This is the main structural piece of a small quadcopter; 300 are needed a year. Datum: centre of its top face, z up, sizes in mm.
- Motors stand at (±70, ±70). Each takes four M2 screws from below, 6 from its axis along x and y. Its shaft ends 0.7 below its foot.
- Per motor, three 1.2 leads drop through 111 out on the diagonal and return underneath to a 13-wide controller centred 40 out.
- Per controller, three leads rise about 7.6 out, within 2.7 either side of the diagonal.
- M2 countersunk screws at (±10, ±10) lie flush below.
- A 6 × 1 strap at y = 0, up to two layers thick, passes through at x = ±11 and, on one side, 15.2. Its eye, 5 wide and stretching to 7, hooks on there, 21 out. Either side may be used.
- Load: 40 N upward, 120 out on any diagonal, without lasting bend.
- Mass: 50 g at most.

The 40 N at the arm's end settles material and section. I mill one X from 3 mm 7075-T6 sheet. Arms narrow to 11 mm at 62 mm out, and a channel 6 × 1.8 mm runs underneath from 32 to 90 mm. It beds the three leads and saves about 7 g, for about 42 g in all. The worst channelled section sees about 290 MPa; 7075-T6 yields near 480 MPa, while 6061-T6 would stay bent.

Beyond each motor a pointed guard surrounds a triangular window for the leads. Slots of 7 × 3 mm pass the controller leads, and slots of 8 × 2.2 mm take two strap layers. All of these have 0.3 mm chamfers on both faces, so their edges don't cut a lead or the strap. The whole outline has them too: the strap's eye bends round the lower edge of each lug and its root, and a chamfer on top only would leave that edge sharp.

Each strap lug has a 4.6 mm neck, which fits the eye, and a 6.4 mm head, which passes only when the eye is stretched. A 5 mm relief under each motor clears the shaft.

The part in CadQuery (millimetres):

```python
"""Frame."""

import math
import cadquery as cq

FRAME_T = 3
MOTOR_PITCH = 140
MOTOR_S = MOTOR_PITCH / math.sqrt(2)
WAIST_S, WAIST_W, WAIST_R = 62, 11, 240
PAD_D, PAD_BLEND = 19.5, 6
TIP_S, TIP_R, TIP_ANGLE = 122, 2, 19.5
WINDOW_S, WINDOW_L, WINDOW_W, WINDOW_R = 107.5, 11.5, 9.5, 1
ROOT_HOLE_S, ROOT_HOLE_D = 24, 7
CROTCH_R = 8  # between the front arms and between the rear arms
LUG_X, LUG_NECK_X, LUG_NECK_W, LUG_HEAD_X, LUG_HEAD_W, LUG_R = 24.3, 21.3, 4.6, 23, 6.4, 1.2
SLOT_X, SLOT_W, SLOT_L = (11, 15.2), 2.2, 8  # strap slots
WIRE_SLOT_S, WIRE_SLOT_L, WIRE_SLOT_W = 7.6, 7, 3  # one controller's leads rise through each
CHANNEL_S, CHANNEL_W, CHANNEL_DEEP = (32, 90), 6, 1.8  # under each arm: it lightens the arm and beds the motor's leads
EDGE_BREAK = 0.3
M2_CLEAR = 2.2
SINK_D = 4.6
FOOT_CIRCLE, RELIEF_D = 12, 5  # standard 1306 motor foot, 4 x M2 on a 12 mm circle
STACK_PITCH = 20  # standard 20 x 20 mm board pattern, M2
STACK = [(x * STACK_PITCH / 2, y * STACK_PITCH / 2) for y in (-1, 1) for x in (-1, 1)]
ARM_ANGLES = [45 + 90 * k for k in range(4)]


def polar(radius, degrees):
    return radius * math.cos(math.radians(degrees)), radius * math.sin(math.radians(degrees))


FEET = [polar(FOOT_CIRCLE / 2, 45 + 90 * k) for k in range(4)]


def turned(body, degrees):
    return body.rotate((0, 0, 0), (0, 0, 1), degrees)


def waist(x):
    """Half the width of the waisted beam at x."""
    return WAIST_R + WAIST_W / 2 - math.sqrt(WAIST_R**2 - (x - WAIST_S) ** 2)


def make_arm():
    """One arm along +x: a waisted beam, the motor pad and the pointed guard."""
    beam = (
        cq.Workplane("XY")
        .moveTo(0, -waist(0))
        .threePointArc((WAIST_S, -WAIST_W / 2), (MOTOR_S, -waist(MOTOR_S)))
        .lineTo(MOTOR_S, waist(MOTOR_S))
        .threePointArc((WAIST_S, WAIST_W / 2), (0, waist(0)))
        .close()
        .extrude(-FRAME_T)
    )
    pad = cq.Workplane("XY").moveTo(MOTOR_S, 0).circle(PAD_D / 2).extrude(-FRAME_T)
    dx, dy = polar(TIP_R, 90 - TIP_ANGLE)
    nose, root = TIP_S - TIP_R + dx, MOTOR_S + PAD_D / 4
    half = dy + (nose - root) * math.tan(math.radians(TIP_ANGLE))
    guard = (
        cq.Workplane("XY")
        .moveTo(nose, dy)
        .lineTo(root, half)
        .lineTo(root, -half)
        .lineTo(nose, -dy)
        .threePointArc((TIP_S, 0), (nose, dy))
        .close()
        .extrude(-FRAME_T)
    )
    return (
        beam.union(pad)
        .union(guard)
        .edges("|Z")
        .filter(
            lambda e: abs(math.hypot(e.Center().x - MOTOR_S, e.Center().y) - PAD_D / 2) < 0.01
            and abs(e.Center().y) > 1
        )
        .fillet(PAD_BLEND)
    )


arm = make_arm()
frame = turned(arm, ARM_ANGLES[0])
for angle in ARM_ANGLES[1:]:
    frame = frame.union(turned(arm, angle))
frame = frame.edges("|Z").filter(lambda e: abs(e.Center().x) < 0.01).fillet(CROTCH_R)

lug = [(LUG_NECK_X, LUG_NECK_W / 2), (LUG_HEAD_X, LUG_HEAD_W / 2), (LUG_X, LUG_HEAD_W / 2)]
side = [(x, -y) for x, y in lug] + lug[::-1]
lugs = cq.Workplane("XY").polyline(side + [(-x, -y) for x, y in side]).close().extrude(-FRAME_T)
frame = frame.union(lugs)  # a hook for the strap on each side
frame = frame.edges("|Z").filter(lambda e: abs(abs(e.Center().y) - LUG_NECK_W / 2) < 0.01).fillet(LUG_R)
frame = frame.edges("|Z").filter(lambda e: abs(abs(e.Center().x) - LUG_X) < 0.01).fillet(LUG_R / 2)

window = (
    cq.Workplane("XY")
    .polyline([(WINDOW_S, -WINDOW_W / 2), (WINDOW_S + WINDOW_L, 0), (WINDOW_S, WINDOW_W / 2)])
    .close()
    .extrude(-FRAME_T)
    .edges("|Z")
    .fillet(WINDOW_R)
)
wire_slot = cq.Workplane("XY").moveTo(WIRE_SLOT_S, 0).slot2D(WIRE_SLOT_L, WIRE_SLOT_W, 90).extrude(-FRAME_T)
for angle in ARM_ANGLES:
    frame = frame.cut(turned(window, angle)).cut(turned(wire_slot, angle))
strap_slots = (
    cq.Workplane("XY")
    .pushPoints([(side * x, 0) for x in SLOT_X for side in (1, -1)])
    .slot2D(SLOT_L, SLOT_W, 90)
    .extrude(-FRAME_T)
)
frame = frame.cut(strap_slots)

# outline and openings on both faces: the strap's eye bends round the lugs' lower edge
frame = frame.faces("<Z or >Z").edges().chamfer(EDGE_BREAK)

holes = (
    cq.Workplane("XY")
    .pushPoints([(ROOT_HOLE_S, 0)])
    .circle(ROOT_HOLE_D / 2)
    .pushPoints([(MOTOR_S, 0)])
    .circle(RELIEF_D / 2)
    .pushPoints([(MOTOR_S + x, y) for x, y in FEET])
    .circle(M2_CLEAR / 2)
    .extrude(-FRAME_T)
)
channel = (
    cq.Workplane("XY", origin=(0, 0, -FRAME_T))
    .moveTo(sum(CHANNEL_S) / 2, 0)
    .slot2D(CHANNEL_S[1] - CHANNEL_S[0], CHANNEL_W)
    .extrude(CHANNEL_DEEP)
)
for angle in ARM_ANGLES:
    frame = frame.cut(turned(holes, angle)).cut(turned(channel, angle))

frame = (
    frame.faces("<Z")
    .workplane(origin=(0, 0, -FRAME_T))
    .pushPoints(STACK)
    .cskHole(M2_CLEAR, SINK_D, 90)
)

result = frame
```
